A cart's power cabinet hangs under a main beam by its top, which is your part. Zero is the middle of the cabinet's length, at the inside of its back wall; y points to the front.

The body is 600 mm long. Its back wall is 6 mm thick, and its front frame ends at y = 234. All of it must join the top tightly. The beam's flange lies flat above, from y = 96 to 186, with four M10 threads at x = ±325, y = 128 and 172. Full, the cabinet weighs about 35 kg, and it gets jolted.

Cables enter from above. Two have M20 x 1.5 glands, at x = 160 and -232, y = 20. Four single-core AC leads, go and return, stand 40 mm apart in a row centred on x = 50, y = 43. Their M20 glands sit in a separate aluminium plate, 176 x 44 mm, held by four M5 screws at 160 x 24 mm. IP54; 120 a year.

The top both seals the cabinet and carries it. I make it one S235 plate, 700 x 240 x 6 mm. It covers the body from the back wall's outside to the front frame, and stands out 50 mm at each end. The four 11 mm holes lie in those ends, so the cabinet is screwed up from outside and stays closed.

Jolted to three times its weight, the cabinet pulls with about 1 kN, little for 6 mm plate. The thickness also pays in the threads: four turns for an M20 gland and seven for an M5 screw, with no nuts inside.

A steel hole round each single AC core would heat up. All four leads therefore pass one slot, 146 x 26 mm, where their fields largely cancel; the aluminium plate closes it.

The laser cuts outline and slot, the threads are tapped, and the edges are broken 0.4 mm so that the paint holds.

CAD program (OpenSCAD, mm):

```openscad
// Cabinet roof. y = 0 lies over the inside of the back; the holes for the glands are tapped.

$fn = 96;
eps = 0.01;

GAUGE = 1435;
RAIL_HEAD = 51;  // 24 kg/m rail
RAIL_Y = (GAUGE + RAIL_HEAD) / 2;
EDGE_BREAK = 0.4;
GLAND_THREAD = [20, 1.5];
FRAME_T = 4;
CAB_W = 230;
CAB_PLATE = 6;
CAB_Y = 700;
CAB_ROOF_L = 700;
CAB_ROOF_R = 6;
CAB_BOLTS = [650, 44];
CAB_BOLTS_Y = 850;
TERMINAL_ROW_X = 232;
SWITCH_X = -50;
POLE_PITCH = 40;
POLE_IN = RAIL_Y - CAB_Y;
ROOF_GLAND_IN = 20;
MOTOR_GLAND_X = -160;
ROOF_GLANDS = [[MOTOR_GLAND_X, ROOF_GLAND_IN], [TERMINAL_ROW_X, ROOF_GLAND_IN]];  // motor, control box
ROOF_SPAN = 3 * POLE_PITCH;
GLAND_WINDOW = 26;
GLAND_SCREWS = [20, 24];
CLEAR_M10 = 11;

function grid(dx, dy) = [for (i = [-1, 1], j = [-1, 1]) [i * dx / 2, j * dy / 2]];

CABINET_HOLES = [for (p = grid(CAB_BOLTS[0], CAB_BOLTS[1])) [p[0], CAB_BOLTS_Y + p[1]]];

// The four screws of a gland plate.
function gland_screws(span) = grid(span + 2 * GLAND_SCREWS[0], GLAND_SCREWS[1]);

module through_hole(d) {
    translate([0, 0, -eps])
        cylinder(d = d, h = CAB_PLATE + 2 * eps);
}

// The opening under a gland plate, and the tapped holes round it.
module gland_window(span) {
    hull()
        for (x = [-span / 2, span / 2])
            translate([x, 0, 0])
                through_hole(GLAND_WINDOW);
    for (p = gland_screws(span))
        translate(p)
            through_hole(5);
}

module roof_outline(inset = 0) {
    translate([0, (CAB_W + FRAME_T - CAB_PLATE) / 2])
        offset(r = CAB_ROOF_R - inset)
            square([CAB_ROOF_L - 2 * CAB_ROOF_R,
                    CAB_W + FRAME_T + CAB_PLATE - 2 * CAB_ROOF_R], center = true);
}

// The plate, with the edges of both faces broken.
module roof_plate() {
    hull() {
        linear_extrude(CAB_PLATE)
            roof_outline(EDGE_BREAK);
        translate([0, 0, EDGE_BREAK])
            linear_extrude(CAB_PLATE - 2 * EDGE_BREAK)
                roof_outline();
    }
}

difference() {
    roof_plate();
    for (p = CABINET_HOLES)
        translate([p[0], p[1] - CAB_Y, 0])
            through_hole(CLEAR_M10);
    for (p = ROOF_GLANDS)
        translate([-p[0], p[1], 0])
            through_hole(GLAND_THREAD[0]);
    translate([-SWITCH_X, POLE_IN, 0])
        gland_window(ROOF_SPAN);
}
```
